A centrifuge's lid turns on two steel pins, and this piece holds the right one, seen from the rear, and stops the lid at 105°; 3,000 a year. In mm from the middle of the pin, 5 thick and 50 long (x outward, y forward, z up), it stands on the housing's ledge at z −18, in a seat x −29 to 30, y −8.8 to 18.5, and 3.5 mm screws reach 9.2 up into it at (±9, 12.5). The piece's rear continues the housing's outer wall, 3 thick and leaning in 2°, up to a rim at z −9 that drops towards the housing's rounded corner; the lid's straight rear edge swings past it, 11.2 from the pin's axis. The lid has a pocket 30.4 wide round the pin and a radial stop face that begins 7 from it; a spring of 1.5 mm wire, 9 across and 18 long, coils round the pin, with one leg down and one swinging with the lid at x −8.5. A 50 N push on the open lid's edge puts 6.9 N m on this hinge.

The stop sits close to the pin, so its force is high: 6.9 N m / 7.4 mm = 930 N. That calls for a stiff plastic, and PA6-GF30 is injection moulded to this shape in one piece.

The knuckle is 29.6 mm wide, 0.4 mm clear of the pocket on each side. Behind its barrel a shoulder slopes down 15°, so the lid's radial face lands flat on it at 105°. The pin runs in two cheeks 3.5 mm thick, at 930 / (2 × 3.5 × 5) = 27 MPa.

Between the cheeks a 9.6 mm wide room for the spring is open below. The spring goes in there, and the mould's core comes out the same way. A 2.6 mm slit in the top lets the spring's upper leg swing.

The push tips the block about its rear edge, 21.3 mm behind the screws: 6.9 / 0.0213 / 2 = 162 N each. They bite in 7.5 mm bosses, which ribs tie to the knuckle.

The model, in build123d:

```python
"""Right hinge block, drawn in its place in the centrifuge: the pin's middle is at (89, -120.5, 204)."""

from functools import cache
from math import cos, radians, sin, tan
from build123d import *

WIDTH, REAR, CORNER, WALL, DRAFT = 270, -135, 26, 3, 2
FRONT, SLOPE_Y, SLOPE, SLOPE_EDGE = 225, 158, 50, 6  # sloping front
BOTTOM, LEDGE, DECK, RIM = 22, 186, 189, 195
SEAM_BEND = [(108, RIM), (118, RIM), (119, DECK + 0.5), (124.5, DECK)]  # the seam drops round the rear corners
BOSS_D = 7
PILOT = 2.9
LID_FRONT = 157
HINGE_X, HINGE_Y, HINGE_Z, LID_OPEN = 89, -120.5, 204, 105
BLOCK_X0 = 60
BLOCK_X1 = 119
KNUCKLE_W = 29.6
KNUCKLE_R = 6.5
KNUCKLE_WALL = 1.7
SLIT_X, SLIT_W, SLIT_Z, KNUCKLE_STEP = -8.5, 2.6, 205.5, 0.8
BLOCK_FRONT, SWEEP_R, PIN_D, PIN_L, KNUCKLE_CHEEK = -102, 11.8, 5, 50, 3.5
BLOCK_SCREWS = [(x, -108) for x in (-9, 9)]  # x from the knuckle's middle, y from the origin
SLOPE_PLANE = Plane((0, SLOPE_Y, DECK), (-1, 0, 0), (0, sin(radians(SLOPE)), cos(radians(SLOPE))))
UP = (Align.CENTER, Align.CENTER, Align.MIN)
CUT, KEEP = Mode.SUBTRACT, Mode.INTERSECT
HINGES = [Pos(s * HINGE_X, HINGE_Y, HINGE_Z) for s in (-1, 1)]
ALONG_X = Rot(0, 90, 0)


def turned(*profile, rounds=()):
    """A solid of revolution from (radius, z) corners; rounds lists (corner number, radius)."""
    with BuildPart() as body:
        with BuildSketch(Plane.XZ) as section:
            Polygon(*profile, align=None)
            for k, radius in rounds:
                fillet(section.vertices().sort_by_distance((*profile[k], 0))[0], radius)
        revolve(axis=Axis.Z)
    return body.part


def pad(x0, x1, y0, y1, z0, z1, taper=0.0, corner=0.0):
    """A block that rises or hangs from z0 to z1 and narrows by its taper."""
    with BuildPart() as body:
        with BuildSketch(Plane(((x0 + x1) / 2, (y0 + y1) / 2, z0))) as plan:
            Rectangle(abs(x1 - x0), abs(y1 - y0))
            if corner:
                fillet(plan.vertices(), corner)
        extrude(amount=z1 - z0)
        if taper:
            draft(body.faces().filter_by(Plane.XY, reverse=True), Plane((0, 0, z0), z_dir=(0, 0, z1 - z0)), taper)
    return body.part


def boss(d, z0, z1, taper=0.5):
    """A round post or core pin, d across at z0."""
    return turned((0, z0), (d / 2, z0), (d / 2 - abs(z1 - z0) * tan(radians(taper)), z1), (0, z1))


def lean_in(z):
    return (z - BOTTOM) * tan(radians(DRAFT))


def case(z0, z1, inset=0.0, front=LID_FRONT + lean_in(DECK), taper=DRAFT):
    """The drafted plan that housing, deck and lid share."""
    s = inset + lean_in(z0)
    return pad(s - WIDTH / 2, WIDTH / 2 - s, REAR + s, front - s, z0, z1, taper, CORNER - s)


def under_seam():
    with BuildPart() as body:
        with BuildSketch(Plane.XZ.offset(-HINGE_Y - 10)):
            with BuildLine():
                Bezier(*SEAM_BEND)
                Polyline(SEAM_BEND[-1], (SEAM_BEND[-1][0], 0), (0, 0), (0, RIM), SEAM_BEND[0])
            make_face()
            mirror(about=Plane.YZ)
        extrude(amount=30)
        Box(2 * WIDTH, 2 * WIDTH, DECK, align=UP)
    return body.part


@cache
def hull(inset=0.0):
    """The housing's outside, or the room that lies inset behind it."""
    with BuildPart() as body:
        add(case(BOTTOM - inset, LEDGE - inset if inset else RIM + 1, inset, FRONT))
        add(under_seam(), mode=KEEP)
        split(bisect_by=SLOPE_PLANE.offset(-inset), keep=Keep.BOTTOM)
        fillet(body.faces().filter_by(SLOPE_PLANE)[0].edges(), SLOPE_EDGE - inset)
        with Locations(Pos(0, HINGE_Y, HINGE_Z) * ALONG_X):
            Cylinder(SWEEP_R, WIDTH, mode=CUT)  # the lid's rear edge swings through here
    return body.part


def block_seat(side, play):
    return pad(side * (BLOCK_X0 - play), side * (BLOCK_X1 + play), REAR, BLOCK_FRONT + play, LEDGE, RIM + 1, -0.5 if play else 0.5)


def knuckle_room():
    """The spring's room, open below, about the hinge's middle."""
    r, half = KNUCKLE_R - KNUCKLE_WALL, KNUCKLE_W / 2 - KNUCKLE_CHEEK
    with BuildPart() as room:
        with BuildSketch(Plane.YZ):
            Circle(r)
            with Locations((0, LEDGE - HINGE_Z - 1)):
                Trapezoid(2 * r + 0.4, HINGE_Z - LEDGE + 1, 89.5, align=(Align.CENTER, Align.MIN))
        extrude(amount=half, both=True)
        add(pad(-half, half, -10, 10, LEDGE - HINGE_Z - 1, 10, 0.5), mode=KEEP)
    return room.part


def slit():
    return pad(SLIT_X - SLIT_W / 2, SLIT_X + SLIT_W / 2, -10, 10, SLIT_Z - HINGE_Z, 10, -1)


side = 1

back, foot, half = REAR + lean_in(RIM) - HINGE_Y + 0.1, LEDGE - HINGE_Z, KNUCKLE_W / 2
with BuildPart() as knuckle:
    with BuildSketch(Plane.YZ) as section:  # the shoulder behind the barrel stops the open lid
        Circle(KNUCKLE_R)
        Polygon((-KNUCKLE_R - 0.5, foot), (0, foot), (0, KNUCKLE_STEP), (-KNUCKLE_R - 0.25, KNUCKLE_STEP), align=None)
        Polygon((back, foot), (KNUCKLE_R + 0.3, foot), (KNUCKLE_R, 0), (0, 0), (back + 0.3, (back + 0.3) * tan(radians(LID_OPEN - 90))), align=None)
        fillet(section.vertices().sort_by_distance((back, -2, 0))[0], 0.6)
    extrude(amount=half + 1, both=True)
    add(pad(-half, half, -20, 20, foot, 10, 0.5), mode=KEEP)
with BuildPart() as block:
    add(hull())
    add(block_seat(side, 0), mode=KEEP)
    add(case(DECK, RIM + 1, WALL, taper=-1), mode=CUT)
    with Locations([(side * HINGE_X + x, y) for x, y in BLOCK_SCREWS]):
        add([boss(BOSS_D + 0.5, LEDGE + 1, LEDGE + 13), pad(-1, 1, -7, 0, LEDGE + 1, LEDGE + 12, 0.5)])
        add(boss(PILOT + 0.2, LEDGE, LEDGE + 11), mode=CUT)
    with Locations(HINGES[side > 0]):
        add(knuckle.part)
        add([knuckle_room(), slit()], mode=CUT)
        Cylinder(PIN_D / 2 + 0.1, PIN_L, rotation=(0, 90, 0), mode=CUT)

result = block.part
```
